Make a tank for diluted peroxide disinfectant in an indoor robot. At least 12 litres; 150 tanks a year, so little money for tools.

Datum: middle of the tank's underside; x right, y forward.
- It stands in a tray with a flat floor 295 x 199 mm. Frame posts, 20 mm wide at x = ±100, limit it to y = ±105 there. A deck lies 275 mm up, open above the filler; foam pads press on the top.
- Filler funnel at x = 108, y = 0: spigot 35.8 mm, seat 44 mm across, 267 mm up.
- Level probe at x = -105, y = 0: 25 mm floats, 240 mm long, flange with three M4 screws on a radius of 22 mm.
- Hose fittings in the rear face: spigots 9.8 mm, flanges 20 mm, at x = ±50, z = 24.5; x = 0, z = 226.5; and a drain at x = 0, z = 26.5.

Peroxide and a low tooling budget both point to rotomoulded HDPE. It gives a closed, seamless tank from a cheap mould, and HDPE hose fittings can be welded to it.

The body is 290 x 194 x 257 mm with 4 mm walls and holds 12.7 litres. Corners of 25 mm and edges of 12 mm let the powder flow and keep the wall even.

A full tank presses with 2.5 kPa at its foot. Taken as a clamped strip, a plain long side 282 mm wide would swell by about 10 mm in the middle, and at the rear push the hose fittings out with it. It would still clear the posts: beside them it swells by under 4 mm, and has 8 mm of room. Two upright grooves in each long side, 88 mm from the middle, break it up; the 150 mm left between them swells by under 1 mm on the same reckoning. This is to be tested.

The neck is moulded on, 46 mm across and 10 mm high, and bored to 36 mm. The probe's hole is 28 mm, so the floats pass. Three 6 mm holes round it take closed inserts, and the fittings get 10 mm holes.

The model, in build123d:

```python
"""Tank."""

import functools
import math
from build123d import *

DECKS = {"Electronics": (250, 150), "Tank": (345, 150), "Fog": (625, 145)}  # top, half width
TRAY_T = 2.4
TANK, TANK_WALL, TANK_ROUND = (290, 194, 257), 4, (25, 12)  # 12.7 litres to the neck, of which the pump draws 11.5
TRAY_Z = DECKS["Tank"][0] + 0.1  # the formed floor comes out thicker by this much
TANK_Z = TRAY_Z + TRAY_T
NECK_X = 108
NECK_D = 46
NECK_H = 10
NECK_BORE = 36
PROBE_X = -105
PROBE_HOLE = 28
PROBE_SCREW_R = 22
WET_INSERT = (6, 7.5)
LINE_X = 50
TANK_PORTS = ((-LINE_X, 372), (LINE_X, 372), (0, 574))
COCK_Z = 374
PORT_D = 10
UP = (Align.CENTER, Align.CENTER, Align.MIN)
CUT = Mode.SUBTRACT
X, Y, Z = Vector(1, 0, 0), Vector(0, 1, 0), Vector(0, 0, 1)


def rod(starts, way, d, length, mode=Mode.ADD):
    """A cylinder from each start along way."""
    with Locations(*[Plane(start, z_dir=way) for start in starts]):
        Cylinder(d / 2, length, align=UP, mode=mode)


def bore(starts, way, d, length):
    rod(starts, way, d, length, CUT)


def figure(corners):
    """A face through corners (u, v) or (u, v, radius)."""
    face = Face(Wire.make_polygon([corner[:2] for corner in corners]))
    for corner in corners:
        if len(corner) > 2:
            face = face.fillet_2d(corner[2], [face.vertices().sort_by_distance((*corner[:2], 0))[0]])
    return face


def prism(plane, face, depth, mode=Mode.ADD):
    extrude(plane * face, amount=depth, dir=plane.z_dir, mode=mode)


def turned(corners, mode=Mode.ADD, at=Location()):
    """The profile (r, z) revolved about z."""
    add(Solid.revolve(Plane.XZ * figure(corners), 360, Axis.Z).moved(at), mode=mode)


def circle(radius, count, z, first=0):
    return [Vector(radius, 0, z).rotate(Axis.Z, first + k * 360 / count) for k in range(count)]


@functools.cache
def tank_body(inset=0):
    """The tank's outer body, or its room; four ribs stiffen its sides and break the swell."""
    x, y, (corner, edge), rib = TANK[0] / 2 - inset, TANK[1] / 2 - inset, TANK_ROUND, 88
    foot = 13 + inset * math.tan(math.radians(22.5))
    side = [(x, y, corner - inset), (rib + foot, y, 14 - inset), (rib, y - foot, 10 + inset), (rib - foot, y, 14 - inset)]
    side += [(-u, *rest) for u, *rest in side[::-1]]
    with BuildPart() as body:
        prism(Plane.XY.offset(inset), figure(side + [(-u, -v, r) for u, v, r in side]), TANK[2] - 2 * inset)
        fillet(body.edges().group_by(Axis.Z)[0] + body.edges().group_by(Axis.Z)[-1], edge - inset)
        top, neck, flare = TANK[2] - inset, NECK_D / 2 - inset, 1 + 0.6 * inset
        turned([(0, top - 5), (neck + flare, top - 5), (neck + flare, top), (neck, top + flare), (neck, top + NECK_H), (0, top + NECK_H)], at=Pos(NECK_X, 0))
    return body.part


PROBE_POINTS = [point + X * PROBE_X for point in circle(PROBE_SCREW_R, 3, 0)]
TANK_HOLES = [*(((x, -TANK[1] / 2, z - TANK_Z), Y, PORT_D) for x, z in (*TANK_PORTS, (0, COCK_Z))), ((NECK_X, 0, TANK[2] + NECK_H), -Z, NECK_BORE),
              ((PROBE_X, 0, TANK[2]), -Z, PROBE_HOLE), *((point + Z * TANK[2], -Z, WET_INSERT[0]) for point in PROBE_POINTS)]

with BuildPart() as tank:
    add(tank_body() - tank_body(TANK_WALL))
    for start, way, d in TANK_HOLES:
        bore([start], way, d, TANK_WALL + 1)

result = tank.part
```
